Disposable blotting stacks carry their positive pole on a copper tab. A contact in the lid must press on that tab whenever the lid is shut. Datum: midway between its two mounting inserts, on their lower faces; "inward" is toward the stack.

- Inserts: M3, 22.6 mm apart across the tab.
- Tab: 17 mm wide, from 1 to 14 mm inward, its top 16.8 mm below the datum. With no tab there, the contact rests on plastic 17.5 mm down.
- Seal: silicone, from 3 to 6.5 mm down, with a slit 10.8 mm wide, 5 mm inward. It must close round the contact.
- Room above the datum: 6.8 mm high, 13 mm wide, reaching 8 mm inward and outward. The mounting pocket is 32 mm wide.
- Force on the tab: 2 to 10 N.
- Current: up to 6.5 A at 30 V.
- Buffer wets the exposed end, and users wipe it with alcohol.
- 12,000 pieces a year, replaceable with a screwdriver.

The tab needs at least 2 N from a spring that fits a pocket less than 7 mm high. To gain length, the strip loops up 5 mm from its foot, back over it, and down through the seal to a 4 mm shoe.

For strip of 0.3 x 11 mm I estimate 2 N/mm, still to be tested. The shape is drawn partly sprung: free, the shoe hangs 1.3 mm below the tab's top, so it presses with 2.6 N. In the loop, 13.4 mm from the shoe's middle, that makes 2.6 x 13.4/(11 x 0.3²/6) = 210 MPa. Mill-hardened beryllium copper yields at 760 MPa, so the loop keeps its force.

The strip's 3.3 mm² carries 6.5 A at 2 A/mm². Inner bends of 1 mm, over three times the thickness, suit hardened strip. The blade is 0.2 mm wider than the seal's slit, which therefore grips it.

The foot is 31 x 8 mm with two 3.3 mm holes. The piece is stamped and formed, then gold-plated, because buffer would tarnish bare copper alloy.

The part in FreeCAD (millimetres):

```python
"""Anode contact. From its foot the strip loops up and over, as a spring of 2 N/mm, and down to a shoe.

The brief's datum lies at (0, 117, 127.5) here. Inward is toward -Y, and up is +Z.
"""

import math

import FreeCAD as App
import Part
from FreeCAD import Vector

SIDES = (-1, 1)
PEDESTAL_Z = 110
CONTACT_T, CONTACT_W, CONTACT_R, CONTACT_Z = 0.3, 11, 1, 127.5
BLADE_Y, SHOE_L, CONTACT_PRESS = 112, 4, 0.4
FOOT_W = 31
FOOT_Y = (113, 121)
LOOP_Y = 123.5
LOOP_Z = 132.5
CONTACT_SCREWS, CONTACT_HOLE = [(s * 11.3, 117) for s in SIDES], 3.3
TRAY_T = 0.5
MESH_T = 0.2
TAB_Z = PEDESTAL_Z + TRAY_T + MESH_T


def outline(points):
    """A face through (y, z) or (y, z, corner radius), for right-angled corners."""
    vectors = [Vector(0, p[0], p[1]) for p in points]
    corners = []
    for i, p in enumerate(points):
        corner = vectors[i]
        if len(p) > 2:
            u = (vectors[i - 1] - corner).normalize()
            v = (vectors[(i + 1) % len(points)] - corner).normalize()
            middle = corner + (u + v) * (p[2] * (1 - math.sqrt(0.5)))
            corners.append([corner + u * p[2], middle, corner + v * p[2]])
        else:
            corners.append([corner])
    edges = []
    for i, corner in enumerate(corners):
        edges.append(Part.LineSegment(corners[i - 1][-1], corner[0]).toShape())
        if len(corner) > 1:
            edges.append(Part.Arc(*corner).toShape())
    return Part.Face(Part.Wire(edges))


def oblong(width, y0, y1, r, z, height):
    """A plate centred on x = 0, with its upright edges rounded."""
    plate = Part.makeBox(width, y1 - y0, height, Vector(-width / 2, y0, z))
    upright = [e for e in plate.Edges if abs(e.Length - height) < 1e-6]
    return plate.makeFillet(r, upright)


def across(face, half):
    """A side view (y, z), extruded to both sides."""
    return face.translated(Vector(-half, 0, 0)).extrude(Vector(2 * half, 0, 0))


t, r, top, tip, y = CONTACT_T, CONTACT_R, CONTACT_Z, TAB_Z - CONTACT_PRESS, BLADE_Y
outside = [(FOOT_Y[1], top - t), (LOOP_Y, top - t, r + t), (LOOP_Y, LOOP_Z, r + t), (y - t, LOOP_Z, r + t), (y - t, tip + t, r), (y - SHOE_L, tip + t)]
inside = [(FOOT_Y[1], top), (LOOP_Y - t, top, r), (LOOP_Y - t, LOOP_Z - t, r), (y, LOOP_Z - t, r), (y, tip, r + t), (y - SHOE_L, tip)]

contact = oblong(FOOT_W, *FOOT_Y, 2, top - t, t)
for sx, sy in CONTACT_SCREWS:
    contact = contact.cut(Part.makeCylinder(CONTACT_HOLE / 2, t + 2, Vector(sx, sy, top - t - 1)))
contact = contact.fuse(across(outline(outside + inside[::-1]), CONTACT_W / 2)).removeSplitter()

result = contact
Part.show(result)
```
